A lift-up door turns on two pins near its top corners. Each corner needs a lug that joins the door's steel sheet to its pin.

Datum: the pin's axis, which runs along x; x = 0 is the lug's middle, y points into the machine.
- The door's inner sheet face lies at y = -8. The sheet is 2 mm mild steel. Toward the fixed frame it ends at x = -0.5.
- The pin is 8 mm thick and runs in a flanged bronze bush, 10 mm outside and 25 long, with a flange 1 mm thick toward the fixed frame.
- The fixed frame's face is at x = 15.5, with a 1.6 mm washer on it.
- Left and right pins are over a metre apart and must be in line.
- Load: up to 200 N across the pin, while the door turns through 75°.
- 400 a year.

The lug joins thin steel sheet, so it is mild steel too and can be welded straight on. I saw it from flat bar 20 thick: 25 wide, so that the whole bush is held, and 40 high, for a long weld on a 2 mm sheet. Only 12 mm of the width lie on the sheet; the rest overhangs toward the fixed frame. So the lug is welded down its inner side and along the sheet's edge, 40 mm each. At worst the load bends the sheet beside the lug with 200 × 12.5 = 2500 Nmm, which is 2500 / (40 × 2² / 6) = 94 MPa; soft steel sheet yields at 140 or more.

The width also fits the gap. The lug ends at 12.5; with flange and washer that makes 15.1, which leaves 0.4 mm to the fixed frame.

The bore is 10 mm for the bush. Its centre stands 8 mm off the sheet, so 3 mm of steel is left behind it and 7 in front. The load is small: 200 / (8 × 25) = 1 MPa in the bush.

Getting two bores in line a metre apart is the hard part, and welding would pull them out of true. So both lugs are drilled only 9 mm before they are welded to the door. Then both are opened to the 10 mm drawn, in one jig that guides first the drill and then the reamer, as a reamer alone follows the hole it finds.

CAD program (build123d, mm):

```python
"""Door lug."""

from functools import cache
from build123d import *

DOOR_T = 2
PANE_T = 5
DOOR_PIVOT = (15, 1562)
LUG_X = (519, 544)
X = Vector(1, 0, 0)
ADD = Mode.ADD
CUT = Mode.SUBTRACT
STANDING = (Align.CENTER, Align.CENTER, Align.MIN)


def frame(origin, z_dir, x_dir=None):
    return Location(Plane(origin, x_dir=x_dir, z_dir=z_dir))


def block(x0, x1, y0, y1, z0, z1, mode=ADD):
    with Locations(((x0 + x1) / 2, (y0 + y1) / 2, (z0 + z1) / 2)):
        Box(abs(x1 - x0), abs(y1 - y0), abs(z1 - z0), mode=mode)


def rod(spots, way, d, long, mode=ADD):
    with Locations(*[frame(p, way) for p in spots]):
        Cylinder(d / 2, long, align=STANDING, mode=mode)


def drill(spots, way, d, deep):
    rod(spots, way, d, deep, CUT)


@cache
def make_door_lug():
    """The origin is on the door's axis."""
    with BuildPart() as part:
        half, back = (LUG_X[1] - LUG_X[0]) / 2, PANE_T + DOOR_T - DOOR_PIVOT[0]
        block(-half, half, back, back + 20, -20, 20)
        drill([(-half, 0, 0)], X, 10, 2 * half)
    return part.part


result = make_door_lug()
```
